This foot carries the front of a portable fire monitor and joins a leg to a replaceable ground spike. The leg's tip is 12 mm thick and 27 mm wide, with an M12 thread right through, and its underside stands 56 mm above the ground; the spike has an M6 × 1 stud 7 mm long, a 12 mm shoulder, and reaches 10 mm below the foot. Recoil brings 2.1 kN upward and up to 780 N sideways at the spike's point, on wet ground, and 300 feet are needed a year.

Leg and spike leave a length of 46 mm to fill. A plain turned piece of C45 does it, painted black against the wet.

The side load is what matters: 780 N × 56 mm = 44 N m at the leg. A stud alone would bend, so the body is 26 mm across and seats on the leg with a square shoulder. Levering over that shoulder's edge, the load pulls the stud with only 44 / 0.013 = 3.4 kN, about 48 MPa in its 9.4 mm relief groove before preload. The groove also lets the shoulder close up tight.

The M12 stud is 12 mm long, so it fills the leg's thread and ends flush. The lower end is tapped M6, 8.5 mm deep, which takes the whole spike stud. The stud end is turned and threaded first, then the piece is parted off, faced and tapped.

CAD program (build123d, mm):

```python
"""Front foot."""

from collections import namedtuple
from build123d import *

Z = Vector(0, 0, 1)
COARSE = {3: 0.5, 4: 0.7, 5: 0.8, 6: 1, 8: 1.25, 10: 1.5, 12: 1.75}
POINT = 0.3  # length of a drill's point, in diameters
CUT = Mode.SUBTRACT
Bore = namedtuple("Bore", "at along d depth tap pitch kind", defaults=(0, 0, "drill"))  # tap: depth of thread; kind: drill, ream or flat


def tapped(at, along, d, thread, depth=None, pitch=None):
    pitch = pitch or COARSE[d]
    return Bore(at, along, d, depth or thread + 3 * pitch, thread, pitch)


def frame(at, z_dir, x_dir=None):
    return Location(Plane(Vector(at), x_dir=x_dir, z_dir=Vector(z_dir)))


def half(profile):
    """Half section of a round piece through (diameter, z)."""
    return Face(Wire.make_polygon([(d / 2, 0, z) for d, z in profile]))


def tube(d, bore, z0, z1):
    return Solid.revolve(half([(bore, z0), (d, z0), (d, z1), (bore, z1)]), 360, Axis.Z)


def spun(profile):
    return Solid.revolve(half(profile), 360, Axis.Z)


def turned(outside, inside=None, grooves=()):
    """Revolves a profile; both lists run from low z to high z. Grooves: (from diameter, to diameter, z0, z1)."""
    inside = inside or [(0, outside[0][1]), (0, outside[-1][1])]
    revolve(half([*outside, *inside[::-1]]), Axis.Z)
    for top, floor, z0, z1 in grooves:
        over = top + (0.6 if top > floor else -0.6)
        add(tube(max(over, floor), min(over, floor), z0, z1), mode=CUT)


def drilled(holes):
    """Drills, taps, reams and spot-faces; threads are plain, at their major diameter."""
    tools = []
    for h in holes:
        core = h.d - h.pitch
        steps = [(h.d, h.tap), (core, h.tap)] if 0 < h.tap < h.depth else []
        end = core if steps else h.d
        tip = 0 if h.kind == "flat" else POINT * end
        tools.append(frame(h.at, h.along) * spun([(0, -0.01), (h.d, -0.01), *steps, (end, h.depth), (0, h.depth + tip)]))
    for tool in tools:
        add(tool, mode=CUT)


LEG_T = 12
FOOT_D = 26
FOOT_LENGTHS = (12, 46)
FOOT_STUD = LEG_T


def foot_profile(length):
    return [(FOOT_D - 3, -length), (FOOT_D, 1.5 - length), (FOOT_D, 0), (12, 0), (12, FOOT_STUD - 1.3), (9.4, FOOT_STUD)]


FOOT_RELIEF = (12, 9.4, 0, 2.65)


def spike_hole(length):
    return tapped((0, 0, -length), Z, 6, 8.5, 10.2)


length = FOOT_LENGTHS[1]

with BuildPart() as foot:
    turned(foot_profile(length), grooves=[FOOT_RELIEF])
    drilled([spike_hole(length)])

result = foot.part
```
